We need the platform on which a drone's removable tailplane sits, at the narrow end of a wooden fuselage. Measure aft from the rear face of the last former, on the centreline.

The former is 3 mm thick and may be slotted. The tail post's front face is at 252. The inner faces of the side panels stand 47.9 mm off centre at 0 and 29.0 at 252. An 8 x 8 mm longeron runs along each side and ends at 189. The tailplane's flat underside must lie level with the longerons' tops, as this sets its angle.

Four M4 screws come down at 40 and 225, 20 mm either side of centre, into T-nuts with a 5.5 mm barrel and a 15 mm flange. A 20 mm electrical socket stands at 135. Air loads reach 200 N up or down, acting at 90. We build 12 a year.

The tailplane's angle depends on this piece, so it is one flat plate, set flush with the longerons. I laser-cut it from 6 mm plywood: the tapering outline, the holes and the tab come in one cut, and 12 a year need no tooling.

The edges follow the longerons' inner faces. Just behind the longerons' ends, the plate steps out to the side panels, so it is glued along its whole length. A 30 mm tab enters the former.

The front pair of screws takes (225 - 90) / 185 = 73% of the load, about 73 N each. Under a T-nut's flange that is 0.5 MPa on the wood. The holes are 5.5 mm for the barrels, and 20.2 mm for the socket. Two windows with 8 mm corners take out idle wood. They stop 15 mm from the screws' centres and 20 mm from the socket's, so each keeps a full bridge across the plate.

The part in CadQuery (millimetres):

```python
"""Tail seat. Lies between the upper longerons and flush with them, which sets the tail's incidence.

x points forward, and the last former's rear face is at x = -1255; the plate's top is at z = 0.
"""

import math
import cadquery as cq

WALL = 1.5
PLY = 3
PLATE = 6
FIT = 0.2
TEE_NUT = 5.5, 15, 6  # M4: barrel, flange, length
HALF = 122
WAIST_X, TAIL_X, TAPER = -290, -1510, 4.3
FORMER_X = (-400, -690, -980, -1255)  # rear faces of the formers
TAB = 30
LONGERON = 8
LONGERON_X = -312
LONGERON_LENGTH = 1135
PLUG_D = 20
STAB_HALF = 663
STAB_RIB = 12
STAB_RIB_Y = {"Centre rib": 20, "Brace rib": 455, "Cover rib": 578, "Tail tip rib": STAB_HALF - STAB_RIB / 2}
STAB_BOLT_X = (-1295, -1480)
TAIL_PLUG_X = -1390


def cos(a):
    return math.cos(math.radians(a))


def tan(a):
    return math.tan(math.radians(a))


def panel(x0, x1, y0, y1):
    """A rectangular piece of the plate, by its limits."""
    return (
        cq.Workplane("XY")
        .center((x0 + x1) / 2, (y0 + y1) / 2)
        .rect(abs(x1 - x0), abs(y1 - y0))
        .extrude(-PLATE)
    )


def side_y(x):
    """Half the fuselage's width."""
    return HALF - max(WAIST_X - x, 0) * tan(TAPER)


step = LONGERON_X - LONGERON_LENGTH * cos(TAPER) - 1
inside = lambda x, stick=0: (x, side_y(x) - (WALL + stick) / cos(TAPER) - 0.02)
edge = [inside(FORMER_X[3], LONGERON), inside(step, LONGERON), inside(step), inside(TAIL_X + PLY)]
seat = (
    cq.Workplane("XY")
    .polyline([*edge, *((x, -y) for x, y in edge[::-1])])
    .close()
    .extrude(-PLATE)
    .union(panel(FORMER_X[3] - 1, FORMER_X[3] + PLY, -TAB / 2, TAB / 2))
    .pushPoints([(x, j * STAB_RIB_Y["Centre rib"]) for x in STAB_BOLT_X for j in (1, -1)])
    .hole(TEE_NUT[0])
    .pushPoints([(TAIL_PLUG_X, 0)])
    .hole(PLUG_D + FIT)
)
for x0, x1 in ((STAB_BOLT_X[0] - 15, TAIL_PLUG_X + PLUG_D), (TAIL_PLUG_X - PLUG_D, STAB_BOLT_X[1] + 15)):
    seat = seat.cut(panel(x0, x1, 20 - side_y(x1), side_y(x1) - 20).edges("|Z").fillet(8))

result = seat
```
